The turning top of a drone motor: it joins magnets, shaft and propeller. Heights count from the motor's mounting face.

- Magnet ring: steel, 70 mm outside, 67 mm bore, top edge at 27 mm. The magnets in it narrow the bore to 63 mm, up to a height of 24 mm.
- Fixed windings inside reach 29.6 mm radius and 28 mm height.
- Shaft: 8 mm, with a 12 x 2 mm head whose underside is at 39.5 mm. A spacer presses from below at 34 mm.
- The propeller sits at 42 mm; its hub is 32 mm wide, held by four M3 screws on a 20 mm circle that reach 8 mm below it.
- 2.4 N m peak torque, 80 N thrust, 5,500 rpm.
- The windings shed about 45 W, and the air must get out.
- Used in rain; 900 a year.

At 5,500 rpm the bell must run true and weigh little, so I turn it from 6061 bar and then mill the windows and tap the holes.

A lip of 66.95 mm enters the magnet ring by 2.5 mm and centres it for gluing. From there the wall rises as a cone, which clears the corner of the windings by about 1.5 mm. Eight windows let the warm air out and leave spokes 5 mm wide. The peak torque puts only 2.4 / 0.031 / 8 = 10 N on each.

In the middle the metal is 5.5 mm thick under the shaft's head. The bore is 0.025 mm tighter than the shaft, and its chamfer clears the head's fillet. A 12.5 mm pocket sinks the head below the 30 mm propeller seat. The four M3 threads run right through, 8 mm, to use all of the screws. With its ring glued on, the bell is balanced with spots of epoxy under the roof.

The model, in CadQuery:

```python
"""Motor bell. With its magnet ring glued on, it is balanced to G6.3 by spots of epoxy under the roof."""

import math
import cadquery as cq

MOTOR_D = 70
RING_BORE = 67
RING_Z = (5, 27)
BEARING_W = 6
SHAFT_D = 8
ROTOR_SPACER_L = 11
UPPER_BEARING_Z = BEARING_W + ROTOR_SPACER_L
GLUE_GAP = 0.05
SHAFT_PRESS = 0.025
BELL_RIM, BELL_TOP, BELL_TOP_D, SEAT_D, SEAT_Z = 29, 37, 60, 30, 42
BELL_LIP, BELL_BORE, BELL_ROOF, BELL_ROOF_D = 24.5, 64, 2 * UPPER_BEARING_Z, 55
WINDOWS, WINDOW_R, WINDOW_Z, SPOKE_W = 8, 25, 29.5, 5
SHAFT_HEAD_D = 12
SHAFT_HEAD_Z = 39.5
SHAFT_FILLET = 0.5
PROP_PCD = 20


def polar(radius, angle):
    return radius * math.cos(math.radians(angle)), radius * math.sin(math.radians(angle))


def square_on(circle_d):
    return [polar(circle_d / 2, 45 + 90 * k) for k in range(4)]


def half_section(*points):
    """The outline of a round piece as (radius, height) points."""
    return cq.Workplane("XZ").polyline(points).close()


def bell_window():
    half = 180 / WINDOWS
    apex, reach = SPOKE_W / 2 / math.sin(math.radians(half)), MOTOR_D / 2 + 8
    near, far = [(x - apex) * math.tan(math.radians(half)) for x in (WINDOW_R, reach)]
    return (
        cq.Sketch()
        .polygon([(WINDOW_R, -near), (reach, -far), (reach, far), (WINDOW_R, near), (WINDOW_R, -near)])
        .vertices("<X")
        .fillet(3.5)
        .reset()
    )


lip = (RING_BORE - GLUE_GAP) / 2
bell = half_section(
    (0, BELL_ROOF), (BELL_ROOF_D / 2, BELL_ROOF), (BELL_BORE / 2, RING_Z[1]), (BELL_BORE / 2, BELL_LIP),
    (lip - 0.3, BELL_LIP), (lip, BELL_LIP + 0.3), (lip, RING_Z[1]), (MOTOR_D / 2, RING_Z[1]),
    (MOTOR_D / 2, BELL_RIM), (BELL_TOP_D / 2, BELL_TOP), (SEAT_D / 2, BELL_TOP),
    (SEAT_D / 2, SEAT_Z), (0, SEAT_Z),
).revolve(360, (0, 0, 0), (0, 1, 0))

shaft_bore = SHAFT_D - SHAFT_PRESS
bell = (
    bell.faces(">Z").workplane(origin=(0, 0, SEAT_Z))
    .hole(SHAFT_HEAD_D + 0.5, SEAT_Z - SHAFT_HEAD_Z)
    .faces(">Z").workplane(origin=(0, 0, SEAT_Z))
    .pushPoints(square_on(PROP_PCD))
    .hole(3)
    .faces(">Z").workplane(offset=SHAFT_HEAD_Z - SEAT_Z, origin=(0, 0, SEAT_Z))
    .cskHole(shaft_bore, shaft_bore + 2 * SHAFT_FILLET, 90)
)

window = (
    cq.Workplane("XY", origin=(0, 0, WINDOW_Z))
    .placeSketch(bell_window())
    .extrude(BELL_TOP - WINDOW_Z)
)
for k in range(WINDOWS):
    bell = bell.cut(window.rotate((0, 0, 0), (0, 0, 1), k * 360 / WINDOWS))

result = bell
```
